This part carries two contact blocks under a push button, 200,000 a year. Heights count from the lower end of the button's tail, which is 20 mm in diameter, with two opposite keyways 3.2 mm wide and 2.5 mm deep in its end and a groove 18 mm in diameter from 2.5 to 4.5 mm up; a fork 1.8 mm thick, its legs 8.2 to 11.7 mm from the axis, enters that groove along the keyways' line, and a 13 mm plunger comes down through the middle to -2.4 mm. The blocks, each 44 x 10 mm, lie side by side with their tops at -2.4 mm; their hooks rise 17.1 mm either side of the axis, 2.6 to 8.8 mm from the blocks' common plane, and catch inward by 0.7 mm at 6 mm up. A block must not go on the wrong way round, and forcing a welded contact open can pull one block down with 110 N.

A collar with a 1.5 mm wall slides over the tail with 0.15 mm of play a side, and two keys, 3 mm wide, stop it turning. Slots through the collar let the fork reach the tail's groove.

Below the collar is a 34 x 24 mm plate, 2 mm thick, with a 15.4 mm hole for the plunger. A rail at each end takes the hooks. The rails' tops slope down inward by 1 in 4, so a load draws the hooks in, not off. With 55 N on a rail, about 6.5 mm beyond the collar, half the plate's width sees 55 x 6.5 / (12 x 2² / 6) = 45 MPa. That calls for glass-filled nylon, PA6-GF30.

Tongues, 4.8 mm wide, stick out at both ends along the middle. They clear a correct hook by 0.2 mm and stop a reversed one. Cheeks 20.2 mm apart hold the pair sideways. It is moulded with two slides for the fork's slots.

The model, in CadQuery:

```python
"""Adapter; z counts from a level 21 mm above the lower end of the button's tail."""

import math

import cadquery as cq

DRAFT = 0.5
PLAY = 0.15  # a side, between mouldings that slide
KEY_W = 3
TAIL_D = 20
TAIL_Z = -21
NECK_Z = -18.5
BORE_D = 15.4
PLATE_L, PLATE_W, PLATE_T, PLATE_Z = 34, 24, 2, TAIL_Z - 0.1
COLLAR_D, COLLAR_Z = 23.3, -13.5
RAIL_T, RAIL_Z, RAKE = 1.6, -15, 0.25  # the rails' tops slope inward, so that a load draws the blocks' hooks in
LATCH_T = 1.8
THROAT = 16.4
BLOCK_L = 44
BLOCK_W = 10
HOOK_Y = -2.4


def latch_way():
    """Half of one of the two slots that the latch's legs run in."""
    x0, x1 = THROAT / 2 - 0.2, COLLAR_D / 2 + 1
    z0, z1 = NECK_Z - 0.1, NECK_Z + LATCH_T
    flare = 2 * PLATE_L * math.tan(math.radians(DRAFT))
    return (
        cq.Workplane("ZX", origin=((x0 + x1) / 2, -PLATE_L, (z0 + z1) / 2))
        .rect(z1 - z0 + flare, x1 - x0 + flare)
        .extrude(PLATE_L, taper=DRAFT)
    )


bore, plate, x, y = TAIL_D / 2 + PLAY, PLATE_Z - PLATE_T, PLATE_L / 2, PLATE_W / 2

lean = (COLLAR_Z - PLATE_Z) * math.tan(math.radians(DRAFT))
collar = (
    cq.Workplane("XZ")
    .polyline([
        (bore, PLATE_Z),
        (COLLAR_D / 2, PLATE_Z),
        (COLLAR_D / 2 - lean, COLLAR_Z),
        (bore + lean, COLLAR_Z),
    ])
    .close()
    .revolve(360, (0, 0, 0), (0, 1, 0))
)
way = latch_way()
for slot in (way, way.mirror("YZ")):
    collar = collar.cut(slot).cut(slot.mirror("XZ"))

base = (
    cq.Workplane("XY", origin=(0, 0, plate))
    .sketch()
    .rect(PLATE_L, PLATE_W)
    .rect(BLOCK_L - 2, BLOCK_W + 2 * HOOK_Y - 0.4)  # tongues that bar the hooks of a block held the wrong way round
    .circle(BORE_D / 2, mode="s")
    .finalize()
    .extrude(PLATE_T)
)

envelope = (
    cq.Workplane("XY", origin=(0, 0, PLATE_Z))
    .rect(PLATE_L, PLATE_W)
    .extrude(COLLAR_Z - PLATE_Z, taper=DRAFT)
)
rail = (
    cq.Workplane("XZ")
    .polyline([
        (x - RAIL_T - 0.1, PLATE_Z),
        (x + 1, PLATE_Z),
        (x + 1, RAIL_Z + RAKE),
        (x - RAIL_T, RAIL_Z - RAKE * RAIL_T),
    ])
    .close()
    .extrude(y, both=True)
    .intersect(envelope)
)

cheek = (
    cq.Workplane("YX", origin=(0, (BLOCK_W + 0.1 + y) / 2, plate))
    .rect(y - BLOCK_W - 0.1, PLATE_L)
    .extrude(2.5, taper=DRAFT)
)

key_y0, key_y1 = BORE_D / 2 + 0.4, bore + 0.5
key = (
    cq.Workplane("XY", origin=(0, (key_y0 + key_y1) / 2, PLATE_Z))
    .rect(KEY_W, key_y1 - key_y0)
    .extrude(NECK_Z - 0.3 - PLATE_Z, taper=DRAFT)
)

adapter = collar.union(base)
for part in (rail, cheek, key):
    adapter = adapter.union(part).union(part.rotate((0, 0, 0), (0, 0, 1), 180))

result = adapter
```
